- Job: hold the fixed leaf of a small door hinge to a cart's side shell, at a spot where no hand can reach inside to hold a nut.
- Shell: 3 mm ABS, painted on the outside only, with two 4.5 mm holes 24 mm apart in a level row.
- Hinge leaf: outside the shell, 40 mm long and 2.5 mm thick. Its M4 x 12 screws come from outside.
- The hinge's axis runs level, 14 mm below the holes. Its friction puts 0.4 N m on the leaf.
- The door's opening begins 13 mm below the holes, and nothing may show in it.
- The door comes off now and then, so the threads must last.
- The cart works outdoors. Two hinges a cart, one cart a year: two pieces.

With no access behind, the threads must already be in place when the shell goes on. I print a plain block in ABS, because ABS can be solvent-cemented to the ABS shell, and melt two M4 inserts into it for lasting threads.

The block is 40 x 14 x 9 mm, as long as the hinge leaf. Half its width is 7 mm, so it ends 6 mm short of the door's opening. The hinge's 0.4 N m over the 14 mm width gives only about 0.3 MPa in the cement.

The screws reach 6.5 mm past the shell, so 9 mm of depth hides their tips. The 5 mm holes go right through, and the 6 mm inserts sit at the glued face. There a tightened screw pulls them against the shell, whose 4.5 mm holes are smaller, and can't draw them out. The block prints flat without supports.

CAD program (CadQuery, mm):

```python
"""Hinge block. Cemented inside the right shell, over the battery door: its two inserts take a hinge's screws, where no hand could hold a nut."""

import cadquery as cq

HINGE_LEAF = (22, 40, 2.5)
HINGE_HOLES = (14, 24)
SIDES = (1, -1)

HINGE_BLOCK, HINGE_BLOCK_HOLES = (HINGE_LEAF[1], 14, 9), [(s * HINGE_HOLES[1] / 2, 0) for s in SIDES]

block = (
    cq.Workplane("XY")
    .box(*HINGE_BLOCK, centered=(True, True, False))
    .edges("|Z")
    .fillet(3)
    .cut(cq.Workplane("XY").pushPoints(HINGE_BLOCK_HOLES).circle(5 / 2).extrude(HINGE_BLOCK[2]))
)

result = block
```
